- Turned by a hand knob, it moves a ram in or out of a barrel to line up a welding head. One barrel lies level, one stands upright with the head hanging from it.
- Datum: the barrel's open end. The barrel is bored 36 mm to a depth of 149, then has an end wall to 182 with a 12.1 mm hole.
- The ram carries a bronze nut, M12, 22 mm long. Its inner end travels from 43 to 143 mm, and the ram is hollow, 14 mm, beyond the nut.
- Outside the wall: a brass collar, 10.1 mm bore and 20 mm long, then a knob with an M10 bush 20 mm deep, cross-drilled 3 mm at 8 mm from its face.
- Load: 250 N along the axis. The setting must not creep.
- 240 a year.

Everything here is round, so it is one turning from C45 bar. The M12 thread runs from 20 to about 143 mm, which keeps the full 22 mm nut engaged at both ends of its 100 mm travel. Its lead angle is only 1.75 / (π x 10.9), or 2.9°, so a hanging head can't turn it.

A flange 19 mm across and 3 mm thick bears on the inside of the barrel's end wall and takes push. Pull goes the other way: the 11.95 mm journal ends 0.3 mm beyond the wall, and the brass collar sits on that step, held by the knob. So the screw has 0.3 mm of end play and turns freely however tight the knob is.

The outer end is M10 for the knob, with a 3 mm cross hole, so that a pin stops the knob unscrewing. The weakest section is the M10 thread at the cross hole: 250 N over 28 mm² is 9 MPa. Handling decides the diameter, not strength.

CAD program (CadQuery, mm):

```python
"""Trim screw."""

import cadquery as cq

PITCH = {12: 1.75}  # ISO 261
EDGE = 0.5
BARREL_L = 182
BARREL_DEPTH = 149
COLLAR_L = 20
COLLAR_Z, KNOB_PIN = BARREL_L + 0.3, 8


def relief(d):
    """Diameter and width of the groove at the end of a thread."""
    return d - 1.6 * PITCH[d], 2 * PITCH[d]


def rod(d, start, end):
    """A round length about z."""
    return cq.Workplane("XY", origin=(0, 0, start)).circle(d / 2).extrude(end - start)


neck, top, collar = relief(12), COLLAR_Z, BARREL_DEPTH - 4
tip = top + COLLAR_L + 15

thread = rod(12, 20, collar - neck[1] + 1).faces("<Z or >Z").edges().chamfer(EDGE)
groove = rod(neck[0], collar - neck[1] + 1, collar + 1)
flange = rod(19, collar + 1, BARREL_DEPTH).faces("<Z or >Z").edges().chamfer(EDGE)
journal = rod(11.95, BARREL_DEPTH, top)
stem = rod(10, top, tip).faces(">Z").edges().chamfer(EDGE)
pin_hole = (
    cq.Workplane("YZ", origin=(0, 0, top + COLLAR_L + KNOB_PIN))
    .circle(3 / 2)
    .extrude(6, both=True)
)

screw = thread.union(groove).union(flange).union(journal).union(stem).cut(pin_hole)

result = screw
```
